At the middle of a wall clock, a square housing 62 mm wide holds the movement. Its rounded corners reach 41 mm from the axis, and it must not be seen from the front. We want a cover disc that looks like part of the gearwork around it.

Datum is the disc's underside, on the axis. A plastic sleeve, 8.5 to 12.5 mm in diameter, and a ring 50 mm across support it there. The movement's 7.9 mm threaded bushing comes through and ends at 7.5 mm. A 15 mm brass washer, 0.5 mm thick, and a nut 2.5 mm high clamp the disc.

Its face should be level with the dial's, at 3 mm. Screw heads in the gears rise past that height, but only outside an 85 mm radius.

It stands still and lives indoors. We build 30,000 clocks a year, one disc in each.

The disc is flat, still and lightly loaded, so it is routed from 3 mm MDF and painted; no mould is needed. That thickness brings its face level with the dial. With washer and nut on, the bushing still stands 7.5 - 3 - 0.5 - 2.5 = 1.5 mm proud, so the nut has its full thread.

Twenty-four teeth round the edge give it the look of a gear. Their roots lie at a 57.5 mm radius, which covers the housing's 41 mm corners with 16 mm to spare. The tips at 63.5 mm stay well inside the ring of screw heads. The gaps narrow from 8.8 mm at the tips to 5.2 mm at the roots, with 1.2 mm corners for the cutter.

The 8.5 mm hole passes the bushing freely. Washer and sleeve face each other across the board, so the nut squeezes the disc and does not bend it.

The part in CadQuery (millimetres):

```python
"""Centre disc."""

import cadquery as cq

BOARD_T, BOARD_FILLET = 3, 1.2
DISC_TEETH = (24, 63.5, 57.5, 8.8, 5.2)
BUSH_HOLE = 8.5


def tooth_gap(teeth, run_out=3):
    """Corners of the gap on the x axis, anticlockwise, with its flanks run out past the tooth tips."""
    _, tip, root, mouth, bottom = teeth
    over, side = run_out / abs(tip - root), 1 if tip > root else -1
    x, y = tip + (tip - root) * over, side * (mouth + (mouth - bottom) * over) / 2
    return [(x, y), (root, side * bottom / 2), (root, -side * bottom / 2), (x, -y)]


count, tip, *_ = DISC_TEETH
gap = (
    cq.Workplane("XY")
    .polyline(tooth_gap(DISC_TEETH))
    .close()
    .extrude(BOARD_T)
    .edges("|Z and <X")
    .fillet(BOARD_FILLET)  # the cutter's corners
    .val()
)

disc = (
    cq.Workplane("XY")
    .circle(tip)
    .circle(BUSH_HOLE / 2)
    .extrude(BOARD_T)
    .polarArray(0, 180 / count, 360, count)
    .eachpoint(lambda loc: gap.moved(loc), combine="cut")
)

result = disc
```
